Grease must stay inside the shoulder gear of a robot arm, whose outer face is open. The gear's fixed ring is 110 mm across and 16 mm thick, with a 90 mm mouth 2 mm deep and an O-ring groove just outside the mouth; twelve M4 screws on a 102 mm circle, tightened to about 4.4 kN each, run through the closure and the ring into threads 8 mm deep, behind which the arm swings 1.5 mm away. Once all this is closed, a fitter must still pass a 20 mm washer and its screw through the centre to the motor shaft, and then plug that port with a rubber cover, 24 mm across and 4 mm thick. The recess round the gear is 110.6 mm wide; 400 a year.

The screws set the rim. A 25 mm screw through a 1.5 mm flange and the 16 mm ring has 7.5 mm left for the thread, so it ends 0.5 mm inside the threaded wall and 2 mm from the swinging arm. Under each 7 mm head the pressure is 4.4 kN over 22.6 mm², about 195 MPa, which 6061-T6 carries and a softer aluminium might not.

The middle can be thicker. It drops 1.8 mm into the mouth on an 89.96 mm pilot and rises to 3.2 mm outside, 5 mm in all. That depth holds the 4 mm rubber cover in a 24 mm bore, on a ledge 1 mm thick. The ledge's 21 mm hole lets the 20 mm washer through.

The flat underside of the flange closes the O-ring groove. Everything but the twelve 4.5 mm holes is round, so I turn it from a sawn disc and drill it on the mill.

The part in CadQuery (millimetres):

```python
"""Gear cap 2."""

import cadquery as cq

LEAD = 0.5
PLAY = 0.04
CLEARANCE = 4.5

GEAR_D = 110
SPLINE_D = 86
OUTER_CIRCLE = 102
OUTER_COUNT = 12
CLOCK = 17  # angle of the first outer screw
MOUTH = SPLINE_D + 4
MOUTH_DEPTH = 2
END_COVER = (24, 4)
CAP_FLANGE = 1.5


def make_gear_cap_2():
    """Closes a gear's grease room; z = 0 is the gear's outer face. It has a port for the motor's end screw."""
    r, pilot, high, low = (GEAR_D - 0.4) / 2, (MOUTH - PLAY) / 2, CAP_FLANGE, 0.2 - MOUTH_DEPTH
    port, deep = END_COVER[0] / 2, END_COVER[1]
    crown, face, web = MOUTH / 2 + 1.5, low + 1 + deep, port - 1.5
    profile = [
        (web, low + 0.2), (web + 0.2, low),
        (pilot - LEAD, low), (pilot, low + LEAD),
        (pilot, 0),
        (r - 0.3, 0), (r, 0.3),
        (r, high - 0.3), (r - 0.3, high),
        (crown, high),
        (crown, face - LEAD), (crown - LEAD, face),
        (port + LEAD, face), (port, face - LEAD),
        (port, face - deep),
        (web, face - deep),
    ]
    return (
        cq.Workplane("XZ")
        .polyline(profile).close()
        .revolve(360, (0, 0, 0), (0, 1, 0))
        # gear screws
        .copyWorkplane(cq.Workplane("XY", origin=(0, 0, high)))
        .polarArray(OUTER_CIRCLE / 2, CLOCK, 360, OUTER_COUNT)
        .hole(CLEARANCE, high)
    )


result = make_gear_cap_2()
```
